Cover for the left side of a robot's tower. Datum: robot centre at floor level; y to the rear, left is -x (mm).

- Outer face: an arc through x -207 at y 0 and x -202 at y ±168. Front edge y -168; a rear panel starts at 168.5.
- Below: a sill's rim, 3 thick and flush outside, top at z 274. A deck's edge lies 7 inside the outline.
- Above: a cap from z 925, fitted later. Under it, aluminium tabs 36 wide face outward at x -194, with M4 nuts at y -100 and 85, z 956.
- Inside: a side plate at x -173; a post's face at x -193, y -20 to 0.
- A door's arm slides at x -198, z 325 to 655. A hand leaning on the front edge must not press the panel onto it.
- The other door's arm slides further in, at x -189, z 587 to 917, and reaches back to y -109; its belt reaches back to y -98.
- Above z 667 the gap beside the doorway must be closed to x -190.
- No visible screws; comes off for service; 2,400 a year.

No screw may show, so the panel hooks in below and is screwed on where the cap hides it. Two tongues drop 8 mm behind the sill's rim, in the gap before the deck. At the top two tabs reach up to the aluminium ones and take an M4 screw each. For service it lifts out once the cap is off.

The wall is 3 mm steel sheet, rolled to the arc and painted. The tabs are folded from the same sheet and welded to its inside; the tongues, also of this sheet, and the ABS ribs are glued on with elastic adhesive. The inside of the front edge clears the door's arm by only 1 mm, so a leaning hand would close the gap. Two ribs, at z 668 and 800, reach in to 0.2 mm from the side plate and take that push at their own height. Both lie above this arm's travel, and behind the other arm and its belt. A long upright rib bears on the post in the same way.

Beside the arm's travel nothing backs the front edge, so there the wall itself must be stiff. In 3 mm ABS a push of 10 N at z 470 would bend it in by 5 mm or more. Steel is some 95 times as stiff. Take the wall as a strip 164 wide, from post to edge, and 394 long, from sill to lower rib: its second moment is 164 x 3³ / 12 = 369 mm⁴, and 50 N bend it by 50 x 394³ / (48 x 210,000 x 369) = 0.8 mm. The play at tongues and ribs adds up to 0.5 mm.

These 1.3 mm would still close a gap of 1 mm. The arm's designer is therefore asked to bring its outer face in by 1 mm, to x -197, which leaving off its 1 mm glide pad does; the gap is then 2 mm. The panel weighs 5.4 kg, 4.6 more than in ABS, and the chassis's designer is asked to count that in for the brakes.

At the front a rib from z 667 up closes the gap beside the doorway. Ribs lean 0.6 degrees, so that they leave their moulds, and a 0.8 mm bead of glue rounds their roots.

CAD program (build123d, mm):

```python
"""Left side panel: a steel wall with tabs and tongues, and ABS ribs glued on."""

import math
from functools import cache
from build123d import *

SIDES = (1, -1)  # right, left
UP = (0, 0, 1)
DOWN = (0, 0, -1)
FAR = 400  # beyond the outline on every side
CORNER_X, CORNER_Y, CORNER_R = 130, 166, 72
SIDE_BULGE, END_BULGE = 5, 2
HALF_W = CORNER_X + CORNER_R + SIDE_BULGE
HALF_D = CORNER_Y + CORNER_R + END_BULGE
WALL = 3  # of all mouldings, and of this panel's steel sheet
RIM_DRAFT = 0.6  # on rims, ledges and ribs
RIM_SLOPE = math.tan(math.radians(RIM_DRAFT))
BEND_R, ROOT_R = 3, 0.8  # inside a fold of the sheet; the bead of glue at the roots of ribs
SHUT_OFF = 3  # the lean of the sides of tabs and tongues
SHUT_SLOPE = math.tan(math.radians(SHUT_OFF))
SEAM = 0.5
CREASE_Y = 32
SILL_Z = 274
JAMB_Y, PANEL_END_Y = -168, 168
SLOT_Z = 323
CAP_Z = 925
PANEL_TAB_Y, PANEL_TAB_X, PANEL_TAB_W, PANEL_TONGUES = (-100, 85), 194, 36, ((-149, -100), (108, 149))
POST = 20
POST_X = 183
POST_Y = (-10, 170)
HEAD_Z = 940
SIDE_X = POST_X - POST / 2  # outer face of the drive plates
HEAD_SCREW_Z = HEAD_Z + 16
DOOR_TRAVEL = 280
YOKE_H = 50
UPPER_YOKE_Z = SLOT_Z + 2 + DOOR_TRAVEL + YOKE_H / 2
CLEAR = {3: 3.4, 4: 4.5, 5: 5.5, 6: 6.6, 10: 10.5}


def side_x(y, inset=0):
    """Half the width of the outline at y."""
    radius = (CORNER_Y ** 2 + SIDE_BULGE ** 2) / (2 * SIDE_BULGE) + CORNER_R - inset
    return HALF_W - inset - radius + math.sqrt(radius ** 2 - y ** 2)


@cache
def plan(inset=0, crease=False):
    """The outline, inset. crease, not used here: the sides run straight into a shallow ridge at y 0."""
    r = CORNER_R - inset
    side, end = 2 * math.atan(SIDE_BULGE / CORNER_Y), math.pi / 2 - 2 * math.atan(END_BULGE / CORNER_X)
    (ax, ay), (mx, my), (bx, by) = [(CORNER_X + r * math.cos(a), CORNER_Y + r * math.sin(a)) for a in (side, math.pi / 4, end)]
    with BuildSketch() as outline:
        with BuildLine():
            for i in SIDES:
                if crease:
                    x = side_x(CREASE_Y, inset)
                    Polyline((i * x, -CREASE_Y), (i * (x + CREASE_Y * RIM_SLOPE), 0), (i * x, CREASE_Y))
                    for j in SIDES:
                        ThreePointArc((i * x, j * CREASE_Y), (i * side_x(ay / 2, inset), j * ay / 2), (i * ax, j * ay))
                else:
                    ThreePointArc((i * ax, -ay), (i * (HALF_W - inset), 0), (i * ax, ay))
                ThreePointArc((-bx, i * by), (0, i * (HALF_D - inset)), (bx, i * by))
                for j in SIDES:
                    ThreePointArc((i * ax, j * ay), (i * mx, j * my), (i * bx, j * by))
        make_face()
    return outline.sketch


def prism(inset, z0, z1, taper=0, crease=False):
    """The outline, inset, from z0 to z1; with a taper it narrows toward z1."""
    with BuildPart() as body:
        extrude(plan(inset, crease).moved(Location((0, 0, z0))), amount=abs(z1 - z0), dir=UP if z1 > z0 else DOWN, taper=taper)
    return body.part


def lengthwise(points, ys):
    """A front view (x, z), drawn out from one y to another."""
    return Solid.extrude(Face(Wire.make_polygon([(x, ys[0], z) for x, z in points])), (0, ys[1] - ys[0], 0))


def upright(points, zs):
    """A plan (x, y), drawn out from one z to another."""
    return Solid.extrude(Face(Wire.make_polygon([(x, y, zs[0]) for x, y in points])), (0, 0, zs[1] - zs[0]))


def peg(point, way, d, length, taper=0):
    """A pin, boss or hole from point along way; with a taper it widens along way."""
    plane = Plane(point, z_dir=way)
    if taper:
        return Solid.make_cone(d / 2, d / 2 + length * math.tan(math.radians(taper)), length, plane)
    return Solid.make_cylinder(d / 2, length, plane)


def roots(part, wall):
    """The edges along which the ribs and bosses of part stand on the surface of the body wall."""
    skin = wall.shell()
    on, off = [], []
    for face in part.faces():
        (on if all(skin.distance_to(e @ 0.5) < 0.001 for e in face.edges()) else off).extend(face.edges())
    return [e for e in on if e in off]


def drill(points, way, d, depth=20):
    """Holes through a sheet, centred on its face."""
    add([peg(Vector(p) - Vector(way) * depth / 2, way, d, depth) for p in points], mode=Mode.SUBTRACT)


PANEL_Z = (SILL_Z + SEAM, CAP_Z - SEAM)
PANEL_TABS = [(y - PANEL_TAB_W / 2, y + PANEL_TAB_W / 2) for y in PANEL_TAB_Y]


def flared(ys, zs):
    """The plan of a side panel's tab or tongue, which widens toward the wall."""
    (y0, y1), flare = ys, (FAR - PANEL_TAB_X) * SHUT_SLOPE
    return upright([(PANEL_TAB_X, y0), (FAR, y0 - flare), (FAR, y1 + flare), (PANEL_TAB_X, y1)], zs)


@cache
def make_right_side_panel():
    (z0, z1), inside, edge = PANEL_Z, prism(WALL, 0, 1000), side_x(PANEL_END_Y)
    with BuildPart() as room:
        add(inside)
        ribs = [rib_x(190, (JAMB_Y - 1, JAMB_Y + WALL), (UPPER_YOKE_Z + YOKE_H / 2 + 12, z1 - 1)),  # jamb of the upper bay
                rib_x(PANEL_TAB_X, (PANEL_END_Y - WALL, PANEL_END_Y + 1), (z0 + 10, z1 - 1)),
                rib_x(POST_X + POST / 2 + 0.3, (POST_Y[0] + 4, POST_Y[0] + 8), (z0 + 15, z1 - 10))]
        ribs += [rib_x(SIDE_X + 0.2, (-96, -30), (z - 5, z + 5)) for z in (668, 800)]  # these bear on the side plate above the door arm's travel; beside it the steel wall keeps the front edge off the arm, but only if the arm's outer face moves in to x -197
        add(ribs, mode=Mode.SUBTRACT)
        fillet(roots(room.part, inside), ROOT_R)
    with BuildPart() as panel:
        add(prism(0, z0, z1))
        add(room.part, mode=Mode.SUBTRACT)
        lean = edge * RIM_SLOPE
        add(upright([(0, JAMB_Y + lean), (2 * edge, JAMB_Y - lean), (2 * edge, PANEL_END_Y + lean), (0, PANEL_END_Y - lean)], (0, 1000)), mode=Mode.INTERSECT)
        with BuildSketch(Plane.XZ) as tab:  # tabs under the cap, folded and welded to the wall
            x = PANEL_TAB_X + WALL
            Polygon((PANEL_TAB_X, z1 - WALL), (HALF_W, z1 - WALL), (HALF_W, z1), (x, z1), (x, HEAD_SCREW_Z + 8), (PANEL_TAB_X, HEAD_SCREW_Z + 8), align=None)
            fillet(tab.vertices().sort_by_distance((x, z1, 0))[0], BEND_R)
            fillet(tab.vertices().sort_by_distance((PANEL_TAB_X, z1 - WALL, 0))[0], BEND_R + WALL)
        add([extrude(tab.sketch, amount=FAR, both=True, mode=Mode.PRIVATE) & flared(ys, (0, 1000)) & prism(1, 0, 1000) for ys in PANEL_TABS])
        drill([(PANEL_TAB_X, y, HEAD_SCREW_Z) for y in PANEL_TAB_Y], (1, 0, 0), CLEAR[4])
        for ys in PANEL_TONGUES:  # behind the sill's rim: strips of the sheet, in a 0.4 mm bed of glue on the wall
            add((prism(WALL + 0.4, z0 - 8, z0 + 20) + prism(1, z0, z0 + 20) - prism(2 * WALL + 0.4, 0, 1000)) & flared(ys, (0, FAR)))
    return panel.part


def rib_x(tip, ys, zs):
    """A rib that stands in from the right wall as far as tip, drafted on all sides."""
    root = HALF_W - 0.5
    lean = (root - tip) * RIM_SLOPE
    plan_view, front_view = [[(root, low), (root, high), (tip, high - lean), (tip, low + lean)] for low, high in (ys, zs)]
    return upright(plan_view, zs) & lengthwise(front_view, (-FAR, FAR))


with BuildPart() as panel:
    add(make_right_side_panel())
    mirror(about=Plane.YZ, mode=Mode.REPLACE)

result = panel.part
```
